The foot of a locker door turns on a fixed steel pivot, 6 mm across, which rises from a shoulder at least 10 mm wide; a bearing is needed between them. From the door's underside upward, there is a 0.8 mm flange with an 8.8 mm hole, then a 2 mm steel plate with an 8 mm hole; the shoulder must lie 2 mm below the underside, and from 7 mm above it the space is taken. The bearing carries up to 322 N down (300 N on the door and the door's own weight), and 224 N sideways, which never presses on the side towards the door's face. It is fitted by hand from below, runs without grease in damp air, and is changed with the door. Yearly need: 16,000.

Acetal runs dry on zinc-plated steel and hardly swells in the damp, and at this number it is injection moulded.

A flange 12 mm across and 2 mm thick carries the door and sets its height. On the 10 mm shoulder about 41 mm² bear, so 322 N gives 7.9 MPa.

The barrel is 7.9 mm outside with a 6.3 mm bore. It passes freely through the door's flange and bears only in the steel plate: 224/(8 x 2) = 14 MPa, low for acetal.

A barb 8.6 mm across snaps over the plate, with 0.3 mm of play for paint. For this the bush must close a little, so it has a slit 3.2 mm wide down one side. The slit faces the door's face, away from this load. The barrel ends 5 mm above the underside, clear of the space that is taken.

CAD program (FreeCAD, mm):

```python
"""Lower bush."""

import FreeCAD as App
import Part
from FreeCAD import Vector

T = 0.8
BARB, BARB_PLAY = 0.3, 0.3  # how far the barb stands out past the plate's hole, and its play above the plate, which takes the powder coat and the tolerances
BUSH_D, BUSH_PLAY, BUSH_L, BUSH_FLANGE_D, BUSH_SLIT = 8, 0.1, 5, 12, 3.2
THRUST_H = 2
PIN_D = 6
PIN_PLAY = 0.3
PLATE_T = 2


def turned(points):
    """A solid of revolution about z from its (radius, z) outline."""
    outline = [Vector(0, -radius, z) for radius, z in points]  # on the -y side, where the slit takes the seam away
    face = Part.Face(Part.makePolygon(outline + outline[:1]))
    return face.revolve(Vector(0, 0, 0), Vector(0, 0, 1), 360)


flange = THRUST_H

bore, r, barb_r, barb_z = (PIN_D + PIN_PLAY) / 2, (BUSH_D - BUSH_PLAY) / 2, BUSH_D / 2 + BARB, T + PLATE_T + BARB_PLAY
bush = turned([(bore, -flange), (BUSH_FLANGE_D / 2, -flange), (BUSH_FLANGE_D / 2, 0), (r, 0), (r, barb_z), (barb_r, barb_z),
               (barb_r, barb_z + 0.5), (r - 0.1, BUSH_L), (bore, BUSH_L)])
slit = Part.makeBox(BUSH_SLIT, BUSH_FLANGE_D, flange + BUSH_L,
                    Vector(-BUSH_SLIT / 2, -BUSH_FLANGE_D, -flange))

result = bush.cut(slit)
Part.show(result)
```
